- Job: carries one corner of a transformer coil on the lower frame clamp.
- Datum: the outer face of the clamp's upright leg (5 mm steel) and the load line, 65 mm out from it. The shelf's top is level with the leg's top edge.
- On top sits a cast block, 60 wide, whose foot runs from 2 to 117 mm off the leg. On the load line it has a spigot, 14 mm at the root, which reaches 6 to 9.5 mm below the shelf's top, depending on a shim.
- Underneath, a 6 mm gusset runs 71 mm out from the leg. Its outer face is 33 mm to one side of the load line.
- From 80 mm off the leg, a fan's grille passes 13 mm below the shelf's top.
- Load: 5 kN downward with hot coils.
- Mine air, dusty and damp.
- 1800 a year.

Five kilonewtons at 65 mm is 325 N m. On a plain cantilever 66 wide and 10 thick that would be 295 MPa, beyond S235, so the shelf depends on the gusset as well as on its weld to the leg. With both, about 135 MPa is expected, still to be tested.

It is a flat piece of S235, laser-cut, 66 x 90 x 10 mm. The width puts one edge flush with the gusset's outer face and leaves 3 mm on each side of the block. The length carries the block to 25 mm past the load line.

Ten millimetres is thick enough to swallow the spigot at its deepest, 9.5, and keeps 3 mm from the fan's grille. The 15 mm hole gives the spigot 1 mm of play, so the block can settle under the coil before it is clamped.

The part in build123d (millimetres):

```python
"""Block shelf, about the middle of its underside: the leg's outer face is at y = -45, the load line at x = 0, y = 20, and the top at z = 10.
FRAME_Y and SCREW_Y are the leg's face and the load line, measured from the transformer's middle."""

from build123d import *

FRAME_Y = 160
BRACKET_W = 66
SHELF_L, SHELF_T = 90, 10
SCREW_Y = 225
SPIGOT_HOLE = 15
length = BRACKET_W
width = SHELF_L
thick = SHELF_T
holes = [(0, SCREW_Y - FRAME_Y - SHELF_L / 2, SPIGOT_HOLE)]
corner = 0

with BuildPart() as piece:
    with BuildSketch() as outline:
        Rectangle(length, width)
        if corner:
            fillet(outline.vertices(), corner)
        for x, y, d in holes:
            with Locations((x, y)):
                Circle(d / 2, mode=Mode.SUBTRACT)
    extrude(amount=thick)

result = piece.part
```
